Please design the carrier that joins two brake linings to a motor shaft. The linings are rings, 60 to 77 mm in diameter, bonded one on each side.

At the centre, two steel rings of 47 mm outside diameter clamp the carrier on a 41 mm shaft seat, where a 2 mm wide key stands 0.8 mm proud. The clamp drives it; the key should not.

The brake holds 2.7 N m in either direction, and the joint can't tolerate any backlash. Along the shaft the linings must move freely by about 0.1 mm when the brake lets go, and a little more as they wear, so that they hardly drag at 3,000 rpm. 800 are needed each year.

A splined hub would let the linings slide, but it would rattle. A thin leaf can be stiff in rotation and soft along the shaft, with no joint at all.

I laser-cut it from hard spring strip, 0.3 mm thick. Two staggered rows of three slots, 1.5 mm wide, fill the band between clamp and linings. They leave six arms 2.5 mm wide and about 22 mm long. Each acts as a beam held at both ends: 12 × 206,000 × 0.0056 / 22.4³ = 1.2 N/mm, so six give about 7 N/mm. Moving 0.1 mm then takes only 0.7 N.

Braking torque runs along the arms: 2,700 / (26.75 × 6) = 17 N each, or 22 MPa of direct stress.

The slots stay 0.5 mm clear of both clamp and linings. The bore is 41.1 mm, and its keyway has 0.1 mm of play, so the clamp does the driving.

The part in build123d (millimetres):

```python
"""Brake leaf."""

from build123d import *

SEAT_D = 41
KEY_W = 2
KEY_STANDS = 1
DISC, LEAF_T = (60, 77, 1.05), 0.3  # two linings, bonded to a spring steel leaf that gives along the axis and has no backlash
LEAF_SLOT_RS, LEAF_SLOT_W, LEAF_BRIDGES, LEAF_SLOT_ARC, LEAF_PLAY = (24.75, 28.75), 1.5, 3, 108, 0.1


def angles(pattern):
    _, count, first, *step = pattern
    return [first + k * (step[0] if step else 360 / count) for k in range(count)]


LEAF_SLOTS = [(r, a) for r, first in zip(LEAF_SLOT_RS, (180 / LEAF_BRIDGES, 0)) for a in angles((r, LEAF_BRIDGES, first))]

with BuildPart() as leaf:
    with BuildSketch():
        Circle(DISC[1] / 2)
        Circle((SEAT_D + LEAF_PLAY) / 2, mode=Mode.SUBTRACT)
        Rectangle(SEAT_D / 2 + KEY_STANDS, KEY_W + LEAF_PLAY, align=(Align.MIN, Align.CENTER), mode=Mode.SUBTRACT)
        for r, a in LEAF_SLOTS:
            SlotArc(Edge.make_circle(r, start_angle=a - LEAF_SLOT_ARC / 2, end_angle=a + LEAF_SLOT_ARC / 2), LEAF_SLOT_W, mode=Mode.SUBTRACT)
    extrude(amount=LEAF_T)

result = leaf.part
```
